An electric gripper has to be fixed to a robot's tool flange to ISO 9409-1-50-4-M6, and this part goes between them. About the common axis, the flange has a 31.5 mm H7 recess 6 mm deep, four M6 threads 10 mm deep on a 50 mm circle at 45°, and a 6 mm H7 dowel hole on that circle at 0°; the gripper's base is 62 × 24 mm, long side toward 0°, with four M3 threads 7.5 mm deep at ±20 and ±8 mm. Gripper and load weigh 2 kg with their centre 200 mm out, the place is steamy and wiped daily, and the output is 1,500 a year.

The load is 2 × 9.81 × 0.2 = 4 N m, so stiffness is no problem and the two hole patterns set the shape. A round aluminium disc, turned, drilled and anodised, does it: 76 mm across and 6 mm thick, wide enough for the gripper's corners at 33 mm.

A 4 mm spigot of 31.46 mm centres it in the flange's recess, and a dowel pressed into a 5.98 mm hole clocks it.

The gripper is screwed on first, from the flange's side, with countersunk heads that leave that face flat. Across the gripper's thin side each M3 screw is pulled with about 4 / 0.020 / 2 = 100 N, which is little. The M6 screws then go in from the front. Their 10 mm heads clear the gripper's sides by 0.7 mm. A 20 mm bore takes out weight.

CAD program (CadQuery, mm):

```python
"""Gripper adapter."""

import cadquery as cq

LEAD_IN = 0.4
SLIP = 0.04
PRESS = 0.02
RECESS_D = 31.5
TOOL_PCD = 50
ADAPTER_D, ADAPTER_T = 76, 6
GRIPPER_SCREWS = (40, 16)
CLEARANCE = {2.5: 2.9, 3: 3.4, 4: 4.5, 5: 5.5, 6: 6.6}

BORE_D = 20
SPIGOT_H = 4
CHAMFER = 0.8

outer_r = ADAPTER_D / 2
spigot_r = (RECESS_D - SLIP) / 2
bore_r = BORE_D / 2

# Flange, spigot and bore with their lead-ins, as (radius, z)
outline = [
    (bore_r + LEAD_IN, ADAPTER_T),
    (outer_r - CHAMFER, ADAPTER_T),
    (outer_r, ADAPTER_T - CHAMFER),
    (outer_r, CHAMFER),
    (outer_r - CHAMFER, 0),
    (spigot_r, 0),
    (spigot_r, -SPIGOT_H + CHAMFER),
    (spigot_r - CHAMFER, -SPIGOT_H),
    (bore_r + LEAD_IN, -SPIGOT_H),
    (bore_r, -SPIGOT_H + LEAD_IN),
    (bore_r, ADAPTER_T - LEAD_IN),
]

top = cq.Workplane("XY", origin=(0, 0, ADAPTER_T))
flange_underside = cq.Workplane("XY").workplane(invert=True)

adapter = (
    cq.Workplane("XZ")
    .polyline(outline)
    .close()
    .revolve(360, (0, 0), (0, 1))
    # Adapter screws
    .copyWorkplane(top)
    .polarArray(TOOL_PCD / 2, 45, 360, 4)
    .hole(CLEARANCE[6])
    # Reamed dowel hole
    .copyWorkplane(top)
    .pushPoints([(TOOL_PCD / 2, 0)])
    .hole(6 - PRESS)
    # Gripper screws, countersunk from the spigot side
    .copyWorkplane(flange_underside)
    .rarray(*GRIPPER_SCREWS, 2, 2)
    .cskHole(CLEARANCE[3], round(2.24 * 3 + 0.4, 2), 90)
)

result = adapter
```
